Each rotor of a toy quadcopter is driven by a small motor through one pair of gears, and this is the driving one. Measured from the motor's front face, the motor shaft is 5 mm long and 1.0 mm across, with a knurl raised to 1.08 mm between 1.6 and 4.6 mm. The mating acetal gear has 60 teeth of module 0.3 at 20 degrees, with a profile shift of -0.4 and thinned teeth for backlash; it lies between 2.5 and 4.0 mm, on an axis 10.5 mm away. The motor's seat ends at 1.0 mm and a cover begins at 5.7 mm. The ratio is 6, speed reaches 42,000 rpm and torque peaks at 1.33 mN·m. It runs dry; 400,000 are needed yearly.

A ratio of 6 against 60 teeth fixes the count at ten. So few teeth of standard form would be undercut at the root, so I shift the profile outward by 0.4, which cancels the gear's -0.4 and keeps the 10.5 mm centres. The root circle becomes 2.4 mm, leaving 0.7 mm of plastic round the bore for the press fit.

The material is moulded nylon (PA6). It runs dry against acetal with little wear and stretches over the knurl without splitting. The 0.99 mm bore is pressed on, and the 1.08 mm knurl bites in to carry the torque.

The tooth force is 1.33 / 1.5 = 0.89 N, which 1.5 mm of contact carries easily. The pinion is still 3.4 mm long, because the grip on the shaft needs it: it covers the whole 3 mm knurl and overlaps the gear on both sides. All teeth lie in one mould half, so no parting line crosses them.

The part in FreeCAD (millimetres):

```python
"""Pinion, built about the motor's axis. The motor's front face lies at z = -13 and its shaft points to -z."""

import FreeCAD as App
import Part
from FreeCAD import Vector
from math import acos, cos, pi, radians, sin, tan

MODULE = 0.3
PINION_TEETH = 10
SHIFT = 0.4
DEDENDUM = 1.4
PINION_Z, PINION_L, PINION_BORE = -17.7, 3.4, 0.99


def spur(teeth, shift, backlash=0.0):
    """Involute teeth at 20 degrees, the first on +x."""
    pitch, angle = MODULE * teeth / 2, radians(20)
    base, tip, root = pitch * cos(angle), pitch + MODULE * (1 + shift), pitch - MODULE * (DEDENDUM - shift)
    involute = lambda a: tan(a) - a
    half = lambda r: (MODULE * (pi / 2 + 2 * shift * tan(angle)) - backlash) / (2 * pitch) + involute(angle) - involute(acos(min(base / r, 1)))
    at = lambda r, a: Vector(r * cos(a), r * sin(a), 0)
    start, edges = max(base, root), []
    for k in range(teeth):
        middle, radii = 2 * pi * k / teeth, (start, (start + tip) / 2, tip)
        rise, fall = ([at(r, middle + side * half(r)) for r in radii] for side in (-1, 1))
        foot, following = at(root, middle + half(start)), at(root, middle + 2 * pi / teeth - half(start))
        edges += [Part.Arc(*rise).toShape(), Part.makeLine(rise[2], fall[2]), Part.Arc(*fall[::-1]).toShape(), Part.makeLine(foot, following)]
        if root < base:
            edges += [Part.makeLine(at(root, middle - half(start)), rise[0]), Part.makeLine(fall[0], foot)]
    return Part.Face(Part.Wire(Part.sortEdges(edges)[0]))


profile = spur(PINION_TEETH, SHIFT).translated(Vector(0, 0, PINION_Z))
pinion = profile.extrude(Vector(0, 0, PINION_L))
pinion = pinion.cut(Part.makeCylinder(PINION_BORE / 2, PINION_L, Vector(0, 0, PINION_Z)))

result = pinion
Part.show(result)
```
